- Carries the main earth bar in one panel of a switchgear line-up and connects the panel's steel frame to it.
- Datum: the top of the panel's floor, at mid-width. The floor is 2 mm sheet steel.
- The bar is copper, 40 mm high and 5 mm thick, and runs upright across the panel with its centre line 46 mm above the floor. It has a 9 mm hole at mid-width for an M8 × 16 bolt.
- The bar goes in after the panels are joined, when only its front can be reached.
- The bar weighs 3.8 kg and rests on four such supports.
- Room: behind the bar's rear face, 60 mm are free before the cable entry.
- The room is damp, and the electrical joint must last.
- Make 1,200 a year.

With no access behind the bar, the support itself has to hold the thread. Ten millimetres of steel give an M8 bolt up to eight turns; the floor's own 2 mm sheet, folded up, would give fewer than two.

The cleat is a flat S235 plate, 40 × 64 mm, laser-cut and tapped. It stands on edge and is welded to the floor, so the frame's connection to the bar has only one bolted joint. Bending is no concern, as each cleat carries about 3.8 × 9.81 / 4 = 9 N.

The threaded hole is 46 mm above the lower edge, which puts the bar at its height. The plate goes on 18 mm above the hole, so the bar lies on a face 40 mm wide and 38 mm high.

The cleat is powder-coated together with the floor against the damp, but this face is kept free of paint, because a coat there would insulate the frame from the bar. Left at that, all 40 × 38 mm of it would be bare steel against copper, which rusts in a damp room, and the joint would not last. So the face is brushed bright and coated with contact grease just before the bar is bolted on. The bar covers the whole face, and the grease that it squeezes out is left round the edges to keep the damp out.

The part in CadQuery (millimetres):

```python
"""Earth cleat, lying flat. The origin is the threaded hole's centre on the rear face, 46 mm above the floor; +Y is up, +Z points to the bar."""

import cadquery as cq

SHEET = 2
EARTH_BAR_AT = (74, 48)


def make_earth_cleat():
    v0, v1 = SHEET - EARTH_BAR_AT[1], 18
    # The front face has no paint above y = -20: brushed bright and greased just before the bar goes on.
    return (
        cq.Workplane("XY")
        .center(0, (v0 + v1) / 2)
        .rect(40, v1 - v0)
        .extrude(10)
        .cut(cq.Workplane("XY").circle(8 / 2).extrude(10))
    )


result = make_earth_cleat()
```
